The moving rod of an electric cylinder joins a roller screw's nut to the eye that works a welding gun, and carries 13.5 kN both ways. From the nut's front face, the eye's shoulder is at 188 mm. The nut has a threaded nose, M27 x 1.5, 9 long. The screw enters the rod with end-stop rings of 24 mm diameter, which must land on a seat at 128.5; a 19 mm flange and a screw head go 11 mm further. The eye has an M20 x 1.5 shank, 34 long, with a 21.9 mm pilot over its first 14. Outside, the rod slides in 32 mm bushes and seals, and a bellows is tied down over the last 10 mm. Air inside must escape, but nothing may enter along the eye's thread. Both joints need a spanner hold at the front. Build rate is 300 a year.

The rod is a tube at the rear, to swallow the screw, and closed ahead of it. A 25 mm bore clears the 24 mm rings by 0.5 mm all round. At the seat it narrows to 20, with a pocket 14 deep for flange and screw head. Ahead of that, 5.5 mm of solid metal separates the bore from the eye's thread, so dirt can't come through.

The weakest ring is at the nut's thread: 31.95 outside and 27 inside, 229 mm², or 59 MPa at 13.5 kN. Strength is easy; wear decides. I take 42CrMo4, induction harden the surface to 54 HRC, grind it and chrome it for the bushes and seals.

Two 3 mm holes near the rear let the bore breathe. They are countersunk so that their edges don't cut the bush they enter. The front 10 mm is necked to 30 for the bellows' tie, and has flats of 27 for a spanner and a cross hole for the eye's set screw.

CAD program (FreeCAD, mm):

```python
"""Rod."""

import math
import FreeCAD as App
import Part
from FreeCAD import Vector

FINE_PITCH = 1.5  # of all large threads
STROKE = 105
HUB_FACE_S = 85
NUT_L = 49
COUPLER_THREAD = 27
COUPLER_L = 9
OVERTRAVEL = 2  # free at both ends, more than the bumper gives
NUT_S = HUB_FACE_S + OVERTRAVEL
ROD_S = NUT_S + NUT_L
STOP_T = 2.5
SLIP_T = 1
BUMPER_T = 6
CUP_Z = STOP_T + SLIP_T
BUMPER_Z = CUP_Z + STOP_T
SPOOL_L = BUMPER_Z + BUMPER_T + STOP_T
ROD_D, ROD_BORE, ROD_PLAY = 32, 25, 0.05
ROD_BORE_L = COUPLER_L + STROKE + SPOOL_L  # its floor is the rear stop
ROD_POCKET_D, ROD_POCKET_L = 20, 14  # blind, so that nothing comes in along the eye's thread
AIR_D, AIR_SINK_D, AIR_Z = 3, 4, 13  # two holes vent the rod's bore
EYE_S = 324
ROD_L = EYE_S - ROD_S
EYE_THREAD = 20
EYE_SHANK = 34
EYE_PILOT_D = 22
EYE_PILOT_L = 14
EYE_LOCK = 5
NECK_D = 30
NECK_L = 10
NECK_RAMP = 1.7
ROD_FLATS, ROD_FLATS_L = 27, 9  # for a spanner, against nut and eye


def polar(radius, angle):
    return radius * math.cos(math.radians(angle)), radius * math.sin(math.radians(angle))


def ring_of(radius, count, first):
    return [polar(radius, first + 360 * k / count) for k in range(count)]


AIR_HOLES = ring_of((ROD_D - ROD_PLAY) / 2, 2, 0)
ROD_RUN_L = ROD_L - NECK_L - NECK_RAMP
ROD_OUTSIDE = [(ROD_D - ROD_PLAY, 0, 0.3), (ROD_D - ROD_PLAY, ROD_RUN_L), (NECK_D, ROD_L - NECK_L), (NECK_D, ROD_L, 0.3)]
ROD_THREAD_L, ROD_CORE_L, ROD_PILOT_Z = COUPLER_L + 2.5, COUPLER_L + 5.5, ROD_L - EYE_PILOT_L - 1
EYE_CORE, EYE_TAPPED_Z = EYE_THREAD - FINE_PITCH, ROD_L - EYE_SHANK - 2 * FINE_PITCH
EYE_CORE_Z = EYE_TAPPED_Z - 2 * FINE_PITCH
ROD_REAR_INSIDE = [(COUPLER_THREAD, 0, 0.3), (COUPLER_THREAD, ROD_THREAD_L), (COUPLER_THREAD - FINE_PITCH, ROD_THREAD_L), (COUPLER_THREAD - FINE_PITCH, ROD_CORE_L),
                   (ROD_BORE, ROD_CORE_L), (ROD_BORE, ROD_BORE_L), (ROD_POCKET_D, ROD_BORE_L), (ROD_POCKET_D, ROD_BORE_L + ROD_POCKET_L)]
ROD_FRONT_INSIDE = [(EYE_CORE, EYE_CORE_Z), (EYE_CORE, EYE_TAPPED_Z), (EYE_THREAD, EYE_TAPPED_Z), (EYE_THREAD, ROD_PILOT_Z), (EYE_PILOT_D, ROD_PILOT_Z), (EYE_PILOT_D, ROD_L, 0.5)]


def chamfered(steps, faces=-1):
    """The corners of an outline, each broken by its further numbers. End faces run inward (-1) from an outside, outward (1) from a bore."""
    run = [(steps[0][0] + faces, steps[0][1]), *steps, (steps[-1][0] + faces, steps[-1][1])]
    way = lambda a, b: (b > a) - (b < a)
    corners = []
    for before, (d, z, *size), after in zip(run, run[1:], run[2:]):
        corners += [(d + 2 * size[0] * way(d, p[0]), z + size[-1] * way(z, p[1])) for p in (before, after)] if size else [(d, z)]
    return corners


def half_section(outside, faces=-1):
    """The face that revolves about Z into a turned piece."""
    corners = chamfered(outside, faces) + [(0, outside[-1][1]), (0, outside[0][1])]
    points = [Vector(d / 2, 0, z) for d, z in corners]
    return Part.Face(Part.makePolygon(points + points[:1]))


rod = half_section(ROD_OUTSIDE).revolve(Vector(0, 0, 0), Vector(0, 0, 1), 360)
for bore in (ROD_REAR_INSIDE, ROD_FRONT_INSIDE):
    rod = rod.cut(half_section(bore, faces=1).revolve(Vector(0, 0, 0), Vector(0, 0, 1), 360))

for x in (ROD_FLATS / 2, -ROD_FLATS / 2 - ROD_D):
    rod = rod.cut(Part.makeBox(ROD_D, ROD_D, 2 * ROD_FLATS_L, Vector(x, -ROD_D / 2, ROD_L - ROD_FLATS_L)))

rod = rod.cut(Part.makeCylinder(2, ROD_D / 2, Vector(0, ROD_D / 2, ROD_L - EYE_LOCK), Vector(0, -1, 0)))

air_holes = []
for x, y in AIR_HOLES:  # countersunk, as they enter the rear bush
    mouth, inward = Vector(x, y, AIR_Z), Vector(-x, -y, 0).normalize()
    sink = AIR_SINK_D / 2 + 1  # 90 degrees, begun 1 mm outside the rod
    hole = Part.makeCylinder(AIR_D / 2, ROD_D - ROD_BORE, mouth, inward)
    air_holes.append(hole.fuse(Part.makeCone(sink, 0, sink, mouth - inward, inward)))
rod = rod.cut(air_holes)

result = rod
Part.show(result)
```
